Torque from the clutch of a car air-conditioning compressor, 34 N m at up to 6,000 rpm, reaches the shaft through this piece. Three leaf springs bring it in, each by a 4 mm rivet at 24.5 mm radius and pulling square to that radius; the shaft takes it by a spline of module 0.8 with 17 teeth, full for 12 mm from the shaft's end and then running out. An M6 screw in the shaft's end holds the piece on, against a 12 mm shim of about 0.5 mm that sets the clutch's air gap. When the clutch is open, the springs draw a steel ring of 29 mm inner radius back against this piece, and behind that plane its middle has to enter a 28 mm bore; we make 500,000 compressors a year.

A slim barrel and a wide flange in one piece make a natural forging. I use C45, turned on both sides, drilled and broached.

The barrel is 22 mm across, 3 mm clear of the bore all round. Its spline is 12 mm long, and 9.5 mm of that meets full teeth: 34 N m / 6.8 mm = 5.0 kN on 17 × 9.5 × 1.5 mm² is 21 MPa. The flanks have about 0.06 mm of play on each side: 0.04 mm from the wider spaces, and the rest because the sloping flanks also lie 0.08 mm further out.

The spline ends blind, because the screw needs a floor to pull on. So a wider groove behind it takes the broach's chips. Below that a short 12.2 mm seat centres the shim.

The flange is 3 mm thick with three arms about 14.5 mm wide. Each holds a rivet, which carries 34 / (3 × 0.0245) = 463 N, or 37 MPa of shear. The arms reach 35.6 mm and so overlap the steel ring by 6.6 mm, as its stop. Between them the flange is cut back to save weight.

CAD program (CadQuery, mm):

```python
"""Hub."""

from math import cos, degrees, radians, sin

import cadquery as cq


def polar(r, angle):
    return r * cos(radians(angle)), r * sin(radians(angle))


BOLT_HOLE = 6.6
FORGE_STOCK = 1
FORGE_DRAFT = 5
MODULE = 0.8
TEETH = 17
SPLINE_PLAY = 0.04
SHIM_T = 0.5
HUB_R, HUB_L, FLANGE_T, HUB_SPLINE_L, HUB_BORE, HUB_RELIEF, SHIM_SEAT = 11, 15.5, 3, 12, 12.2, 15.6, 0.4
LEAVES = 3
RIVET_R = 24.5
RIVET_HOLE = 4.1


def disc(r, z0, z1):
    return cq.Workplane("XY", origin=(0, 0, z0)).circle(r).extrude(z1 - z0)


def spline(play):
    """The corners of an involute spline with 25 degree flanks, widened by play."""
    pitch_r, corners = MODULE * TEETH / 2, []
    flank = [(pitch_r - 1.25 * MODULE, 7.2), (pitch_r, 5.3), (pitch_r + MODULE, 1.5)]  # radius, half the tooth's angle
    for k in range(TEETH):
        for side, points in ((-1, flank), (1, flank[::-1])):
            corners += [polar(r + 2 * play, k * 360 / TEETH + side * (half + degrees(play / r))) for r, half in points]
    return corners


def flange_forging():
    """z = 0 is the flange's face toward the armature."""
    height = FLANGE_T + FORGE_STOCK
    base = cq.Workplane("XY", origin=(0, 0, -height))
    flange = base.circle(18).extrude(height, taper=FORGE_DRAFT)
    # an arm from x = 5 to 36, 15 wide, with corners of radius 6
    arm = (
        base.center(20.5, 0)
        .rect(31 - 2 * 6, 15 - 2 * 6)
        .offset2D(6)
        .extrude(height, taper=FORGE_DRAFT, combine=False)
    )
    for k in range(LEAVES):
        flange = flange.union(arm.rotate((0, 0, 0), (0, 0, 1), k * 360 / LEAVES))
    return flange


hub = (
    flange_forging()
    .cut(disc(40, -FLANGE_T - 2 * FORGE_STOCK, -FLANGE_T))
    .union(disc(HUB_R, -FLANGE_T / 2, HUB_L))
)
hub = hub.edges(cq.selectors.NearestToPointSelector((0, 0, 0))).fillet(0.8)

hub = hub.cut(disc(BOLT_HOLE / 2, -FLANGE_T, SHIM_T)).cut(disc(HUB_BORE / 2, SHIM_T, HUB_L))
# room for the broach's chips, above the seat that centres the shim
hub = hub.cut(disc(HUB_RELIEF / 2, SHIM_T + SHIM_SEAT, HUB_L - HUB_SPLINE_L))
hub = hub.cut(
    cq.Workplane("XY", origin=(0, 0, HUB_L)).polyline(spline(SPLINE_PLAY)).close().extrude(-HUB_SPLINE_L)
)
hub = hub.cut(
    cq.Workplane("XY", origin=(0, 0, -FLANGE_T))
    .polarArray(RIVET_R, 0, 360, LEAVES)
    .circle(RIVET_HOLE / 2)
    .extrude(FLANGE_T)
)

result = hub
```
